- Fixed internal gear of a robot joint's last planetary stage.
- Three planets of 27 teeth, module 0.6, 20° pressure angle, roll in it on a 27 mm circle. They are 8 mm wide, with 0.2 mm of end play.
- The planets are hobbed and case-hardened, and their teeth are thinned by 0.018 mm, which gives half of the play in the mesh. Their involute starts at a roll length of 1.02 mm; below that lies the root fillet.
- The sun has 18 teeth, so this gear needs 72.
- Housing: an aluminium bore of 48 mm H6, ending at a lip of 45.4 mm bore. The gear may reach 8.7 mm forward from that lip. The planets run between 0.25 and 8.45 mm forward of it.
- Three 2 mm dowels stand in the bore's wall, 0.6 mm proud of it, on a 48.8 mm circle, 120° apart; they stop the gear from turning.
- Peak reaction 28 N m, in both directions.
- Play in each mesh should be near 0.036 mm, without grinding the flanks.
- Greased; 1,000 a year.

Hardening after cutting would distort a thin ring, and the flanks may not be ground. So the ring is turned from 42CrMo4 tube that is already tempered, broached right through, and ground outside only.

The tips are 0.75 modules high, giving a 42.3 mm bore. They then meet the planet at a roll length of √(21.15² − 20.297²) − 13.5 × sin 20° = 1.33 mm, clear of its root fillet.

The outside is 48.08 mm, a press fit in the bore. Pressing narrows the tooth spaces, so they are cut 0.014 mm wider to allow for it.

Three notches fit the dowels. Each lies behind a tooth, where the wall is thickest. If the dowels took all of the torque, each would carry 28 / 0.0244 / 3 = 383 N.

The length of 8.5 mm covers the planets at both ends of their play.

CAD program (CadQuery, mm):

```python
"""Output ring gear, from its front end at z = 0 to the housing's lip at z = 8.5. Stations (Z_...) count from the joint's front face."""

import math
import cadquery as cq

SEAM = 0.2
LEAD = 0.3
KEY_SEAT_D = 2.05  # a ring's key pins are bonded to both ring and housing, so that no play is left
MODULE, PRESSURE_ANGLE = 0.6, 20
BACKLASH = 0.018
RING_SHRINK = 0.014  # pressing a ring in narrows the room between its teeth
RING_TEETH = 72
RING_ADDENDUM = 0.75  # in modules: a ring's tips are short, to keep off the root fillets of the hobbed planets
RING_D = 48
RING_BORE = MODULE * (RING_TEETH - 2 * RING_ADDENDUM)
RING_KEY_PCD = 48.8
RING_KEYS = (2.5, 122.5, 242.5)
OUTPUT_FACE = 8
WASHER_T = 0.25
END_PLAY = 0.2
PRESS = 0.08
Z_OUTPUT_FLOOR, Z_OUTPUT_RING = 8.3, 8.5
Z_OUTPUT_PLATE = Z_OUTPUT_FLOOR + OUTPUT_FACE + 2 * WASHER_T + END_PLAY


def polar(d, angle):
    """The point at that angle on a circle of diameter d."""
    return d / 2 * math.cos(math.radians(angle)), d / 2 * math.sin(math.radians(angle))


def on_circle(d, angles):
    return [polar(d, a) for a in angles]


def tooth_arcs(teeth, thinned, addendum, dedendum):
    """The outline of a spur gear as arcs of three points each: involute flanks, tips and round roots. A tooth lies on +x."""
    pitch_d, alpha = MODULE * teeth, math.radians(PRESSURE_ANGLE)
    base_d, tip_d, root_d = pitch_d * math.cos(alpha), pitch_d + 2 * MODULE * addendum, pitch_d - 2 * MODULE * dedendum
    involute = lambda a: math.tan(a) - a
    half = lambda d: math.degrees((math.pi * MODULE / 2 - thinned) / pitch_d + involute(alpha) - involute(math.acos(base_d / d)))
    foot_d, step, arcs = max(base_d, root_d + MODULE / 3), 360 / teeth, []
    flank = (foot_d, foot_d + 0.4 * (tip_d - foot_d), tip_d)
    for a in (k * step for k in range(teeth)):
        arcs += [[polar(d, a - half(d)) for d in flank],
                 [polar(tip_d, a + side * half(tip_d)) for side in (-1, 0, 1)],
                 [polar(d, a + half(d)) for d in reversed(flank)],
                 [polar(foot_d, a + half(foot_d)), polar(root_d, a + step / 2), polar(foot_d, a + step - half(foot_d))]]
    return arcs


def toothed(arcs):
    outline = cq.Workplane("XY").moveTo(*arcs[0][0])
    for _, middle, end in arcs:
        outline = outline.threePointArc(middle, end)
    return outline.close()


RING_ARCS = tooth_arcs(RING_TEETH, -BACKLASH - RING_SHRINK, 1.25, 1.25)  # the room between the ring's teeth


def ring_blank(length):
    return (
        cq.Workplane("XY")
        .circle((RING_D + PRESS) / 2)
        .circle(RING_BORE / 2)
        .extrude(length)
        .edges(cq.selectors.RadiusNthSelector(0))
        .chamfer(SEAM)
        .edges(cq.selectors.RadiusNthSelector(-1))
        .chamfer(LEAD)
    )


OUTPUT_RING_L = Z_OUTPUT_PLATE - Z_OUTPUT_RING
length = OUTPUT_RING_L

key_seats = (
    cq.Workplane("XY")
    .pushPoints(on_circle(RING_KEY_PCD, RING_KEYS))
    .circle(KEY_SEAT_D / 2)
    .extrude(length)
)

ring = ring_blank(length).cut(toothed(RING_ARCS).extrude(length)).cut(key_seats)

result = ring
```
